This part closes the top of a telescopic column and carries the whole arm above it. The datum is the tube's top end. The tube is 6061 aluminium, 119.2 mm outside and 110 mm inside.

A steel cap, 122 mm across, sits on your part. It centres with a pilot 39.95 mm across and 5 mm long, and is held by four M8 screws, evenly spaced on a 92 mm circle, that reach 19 mm below its seat. A post with a 36 mm head and a 23 mm gas spring hang down through the middle.

Arm and tool tilt the cap with 270 N m, from any side. The column is used indoors. 150 a year.

The plug has to become one with the tube, so it is of the same 6061 and is welded in. It is a round piece with a central hole, so it is turned.

- **Rim:** 9 mm thick and 119.2 mm across, flush with the tube.
- **Spigot:** 109.6 mm across and 15 mm long, a loose fit that centres the plug for welding.
- **Bore:** 40 mm right through. It takes the cap's pilot and lets the post's head and the gas spring pass.

Rim and spigot together give 24 mm of M8 thread, more than the 19 mm the screws use. Tilting over the rim's edge, even one screw on its own would see only 270 / (0.0596 + 0.046) = 2.6 kN. The holes are tapped after welding, so that distortion cannot shift them.

The model, in CadQuery:

```python
"""Column plug."""

from math import cos, radians, sin
import cadquery as cq

LEAD = 0.5  # lead-in chamfer
UPPER_TUBE = 120
UPPER_WALL = 5
UPPER_D, UPPER_BORE = 119.2, UPPER_TUBE - 2 * UPPER_WALL  # the drawn tube is ground to h8
PLUG_RIM = 9
PLUG_SPIGOT = 15
PILOT_D = 40
CAP_PCD = 92


def polar(radius, angle):
    return radius * cos(radians(angle)), radius * sin(radians(angle))


CAP_SCREWS = [polar(CAP_PCD / 2, 90 * k) for k in range(4)]

spigot = UPPER_BORE / 2 - 0.2
part = (
    cq.Workplane("XZ")
    .polyline(
        [
            (PILOT_D / 2, -PLUG_SPIGOT),
            (spigot - 1, -PLUG_SPIGOT),
            (spigot, -PLUG_SPIGOT + 1),
            (spigot, 0),
            (UPPER_D / 2, 0),
            (UPPER_D / 2, PLUG_RIM - LEAD),
            (UPPER_D / 2 - LEAD, PLUG_RIM),
            (PILOT_D / 2 + LEAD, PLUG_RIM),
            (PILOT_D / 2, PLUG_RIM - LEAD),
        ]
    )
    .close()
    .revolve(360, (0, 0, 0), (0, 1, 0))
    .copyWorkplane(cq.Workplane("XY", origin=(0, 0, PLUG_RIM)))
    .pushPoints(CAP_SCREWS)
    .hole(8, PLUG_RIM + PLUG_SPIGOT)
)

result = part
```
